Fitters turn a hot-water valve by this handle, with up to 5 N m. Heights are from the pipe's axis: the 12 mm stem ends at 44 mm with an M4 thread, and has two flats along the pipe when open, 6.9 mm apart at the top and 7.2 mm at 32 mm. Round it stands a 21 mm boss from 22.5 to 28.5 mm, with two lugs up to 32.5 mm in opposite quadrants, 2.25 mm off the centre lines, which must stop the handle at open and shut without pinching fingers. Insulation reaches 47.5 mm, and the handle may swing 45 mm from the stem. A cap 77.6 x 25.4 mm sits at 71.3 mm, with 8 mm wide hooks, outer faces 22 mm either side of the stem, catching at 61.8 mm. Yearly need: 20,000.

A T-grip 81 mm long turns the stem with a balanced pair of about 70 N, 72 mm apart. Its underside starts at 57 mm, clear of the insulation.

Glass-filled polyamide keeps much of its strength when hot, and one moulding joins grip, neck and hub. The mould cores it from above and below, leaving most walls at 2 to 2.5 mm. Most faces have 0.7 to 1 degree of draft, and windows through the 2 mm web catch the cap's hooks without slides.

The hub grips the flats over 11.2 mm: 5000/(11.2 × 9.7²/6) = 28 MPa at the edges, or an estimated 55 with the play. It ends 0.3 mm above the lugs, so the stem can hardly sink.

Two ribs inside the neck, 4.5 mm thick at the lugs' tops, run between the lugs and give 90 degrees of travel. The neck comes down to 23 mm and covers them, so no finger gets in.

CAD program (CadQuery, mm):

```python
"""Handle."""

from math import cos, radians, sin, sqrt, tan

import cadquery as cq

TURRET_D, TURRET_Z, LUG_Z = 21, 28.5, 32.5  # two lugs stop the handle
STEM_D, STEM_TOP, STEM_FLATS = 12, 44, 7
SCREW_HOLE = 4.5
DRAFT, LEAST_DRAFT, WALL = 1, 0.7, 2.5
SLEEVE_Z, SLEEVE_D, SLEEVE_TOP_D = 23, 26.2, 27.6
GRIP_R, GRIP_W, SIDE_R = 40.3, 28.4, 200  # ends and bowed sides are arcs
UNDER_Z, UNDER_RISE, FLARE_R, END_R = 57.1, 6, 6, 8
PARTING_Z, RIM_Z, RIM_W = 70.4, 71.9, 1.3
SEAM = 0.15  # the rim stands proud of the grip along the parting
NOTCH_Z = 67  # the open underside runs out through the ends at this height
WEB_Z, WEB_T = 62, 2
WEB = [(WEB_Z, 27, 3), (NOTCH_Z, 36, 3)]  # its underside: height, radius, corner
HUB_Z, HUB_D, FLOOR_Z = LUG_Z + 0.3, 16.5, STEM_TOP + WALL
HUB_BORE = STEM_D + 0.2  # only the flats bear
STOP_T, STOP_Z = 4.5, TURRET_Z + 0.5
CAP_TOP, CAP_T = 74.5, 3.2
CAP_Z = CAP_TOP - CAP_T
HOOK_X = 22
HOOK_W = 8
HOOK_T = 1.2
BARB = 0.7


def outline(points):
    """A closed line through the points, with its corners rounded."""
    line = cq.Workplane("ZX").moveTo(*points[0][:2])
    for i, point in enumerate(points[1:], 1):
        if len(point) < 3:
            line = line.lineTo(*point)
            continue
        corner, radius = cq.Vector(*point[:2]), point[2]
        back = (cq.Vector(*points[i - 1][:2]) - corner).normalized()
        ahead = (cq.Vector(*points[(i + 1) % len(points)][:2]) - corner).normalized()
        half = back.getAngle(ahead) / 2
        reach = radius * cos(half) / sin(half)
        start, end = corner + back * reach, corner + ahead * reach
        middle = corner + (back + ahead).normalized() * (radius / sin(half) - radius)
        line = line.lineTo(start.x, start.y).threePointArc((middle.x, middle.y), (end.x, end.y))
    return line.close()


def turned(points):
    """A shape turned about Z, from the height, radius and corner of each point of its half section."""
    return outline(points).revolve(360, (0, 0, 0), (1, 0, 0))


def plan(inset, corner, z, height):
    """The grip seen from above, drawn in by inset, as a plate with rounded corners."""
    end_r, side_r, side_y = GRIP_R - inset, SIDE_R - inset, SIDE_R - GRIP_W / 2
    y = (side_r**2 - end_r**2 - side_y**2) / (2 * side_y)
    x = sqrt(end_r**2 - y**2)
    return (
        cq.Workplane("XY", origin=(0, 0, z))
        .moveTo(x, -y)
        .threePointArc((end_r, 0), (x, y))
        .threePointArc((0, side_r - side_y), (-x, y))
        .threePointArc((-end_r, 0), (-x, -y))
        .threePointArc((0, side_y - side_r), (x, -y))
        .close()
        .extrude(height)
        .edges("|Z")
        .fillet(corner)
    )


def drafted(height, angle=DRAFT):
    return height * tan(radians(angle))


def between_sides(inset, draft):
    """The room between the grip's bowed sides, drawn in by inset at the parting, widening upward by draft."""
    room = cq.Workplane("XY").circle(2 * GRIP_R).extrude(CAP_TOP)
    for side in (1, -1):
        cone = cq.Solid.makeCone(
            SIDE_R - inset - drafted(PARTING_Z, draft),
            SIDE_R - inset + drafted(CAP_TOP - PARTING_Z, draft),
            CAP_TOP,
            cq.Vector(0, side * (SIDE_R - GRIP_W / 2), 0),
        )
        room = room.intersect(cq.Workplane(obj=cone))
    return room


def handle_hollow():
    """What the upper half of the mould forms: the trough, the cap's seat, the screw's well and the hooks' windows."""
    trough = turned([
        (WEB_Z + WEB_T, 0),
        *[(z + WEB_T, r - 0.5, corner) for z, r, corner in WEB],
        (NOTCH_Z + WEB_T, GRIP_R - WALL, 0.5),
        (RIM_Z, GRIP_R - WALL + 0.1),
        (RIM_Z, 0),
    ]).intersect(between_sides(WALL, LEAST_DRAFT))
    seat = plan(RIM_W, 1, CAP_Z, RIM_Z - CAP_Z)
    well = SLEEVE_D / 2 - WALL + 0.4
    screw_well = turned([
        (STEM_TOP, 0),
        (STEM_TOP, SCREW_HOLE / 2),
        (FLOOR_Z, SCREW_HOLE / 2),
        (FLOOR_Z, well, 1),
        (CAP_Z - 1, well + drafted(CAP_Z - FLOOR_Z)),
        (CAP_Z - 1, 0),
    ])
    window = HOOK_T + BARB + 0.7
    window_x = HOOK_X + 0.1 - window / 2
    windows = (
        cq.Workplane("XY", origin=(0, 0, WEB_Z))
        .pushPoints([(window_x, 0), (-window_x, 0)])
        .rect(window, HOOK_W + 0.6)
        .extrude(WEB_T)
    )
    return trough.union(seat).union(screw_well).union(windows)


def hub_bore(workplane, grow):
    """The stem's round with its two flats, drawn out by grow."""
    r, y = HUB_BORE / 2 + grow, STEM_FLATS / 2 + grow
    x = sqrt(r**2 - y**2)
    return (
        workplane.moveTo(x, -y)
        .threePointArc((r, 0), (x, y))
        .lineTo(-x, y)
        .threePointArc((-r, 0), (-x, -y))
        .close()
    )


# the grip is open below
low = UNDER_Z - 10
channel = (
    turned([
        (low, SLEEVE_TOP_D / 2),
        (WEB_Z, SLEEVE_TOP_D / 2 + drafted(WEB_Z - low)),
        *WEB,
        (NOTCH_Z, GRIP_R + 1),
        (low, GRIP_R + 1),
    ])
    .intersect(between_sides(WALL + 0.2, -LEAST_DRAFT))
    .edges()
    .filter(lambda e: abs(e.Center().x) < SLEEVE_D / 2 and e.BoundingBox().zlen > 10)
    .fillet(0.7)
)

# inside the sleeve: the hub, its ribs and the two stops are left standing
bore = TURRET_D / 2 + 0.5
room = turned([
    (SLEEVE_Z, 0),
    (SLEEVE_Z, bore),
    (STEM_TOP, bore - drafted(STEM_TOP - SLEEVE_Z, LEAST_DRAFT)),
    (STEM_TOP, HUB_D / 2 + drafted(STEM_TOP - HUB_Z)),
    (HUB_Z, HUB_D / 2),
    (HUB_Z, 0),
])
stop_l = bore - STEM_D / 2
stop_x = STEM_D / 2 + 0.5 + stop_l / 2
stops = (
    cq.Workplane("XY", origin=(0, 0, STOP_Z))
    .pushPoints([(stop_x, 0), (-stop_x, 0)])
    .rect(stop_l, STOP_T - 2 * drafted(LUG_Z - STOP_Z, LEAST_DRAFT))
    .extrude(STEM_TOP - STOP_Z, taper=-LEAST_DRAFT)
)
ribs = (
    cq.Workplane("XY", origin=(0, 0, HUB_Z))
    .rect(WEB_T, SLEEVE_D)
    .extrude(STEM_TOP - HUB_Z, taper=-LEAST_DRAFT)
)
stem = hub_bore(cq.Workplane("XY", origin=(0, 0, HUB_Z)), drafted(STEM_TOP - HUB_Z, LEAST_DRAFT))
stem = hub_bore(stem.workplane(offset=STEM_TOP - HUB_Z), 0).loft()
room = room.cut(stops).cut(ribs).union(stem)

tip = GRIP_R - drafted(PARTING_Z - UNDER_Z)
handle = (
    turned([
        (SLEEVE_Z, 0),
        (SLEEVE_Z, SLEEVE_D / 2, 0.5),
        (UNDER_Z, SLEEVE_TOP_D / 2, FLARE_R),
        (UNDER_Z + (tip - SLEEVE_TOP_D / 2) * tan(radians(UNDER_RISE)), tip, END_R),
        (PARTING_Z, GRIP_R),
        (PARTING_Z, 0),
    ])
    .intersect(between_sides(0, LEAST_DRAFT))
    .faces()
    .filter(lambda f: abs(f.Center().y) > GRIP_W / 3)
    .edges()
    .filter(lambda e: e.Center().z < PARTING_Z - 0.1)
    .fillet(1.8)
)
rim = plan(-SEAM, 1.8 + SEAM, PARTING_Z, RIM_Z - PARTING_Z)
handle = handle.union(rim).edges(">Z").fillet(1.2)
handle = handle.cut(handle_hollow()).cut(channel).cut(room)

result = handle
```
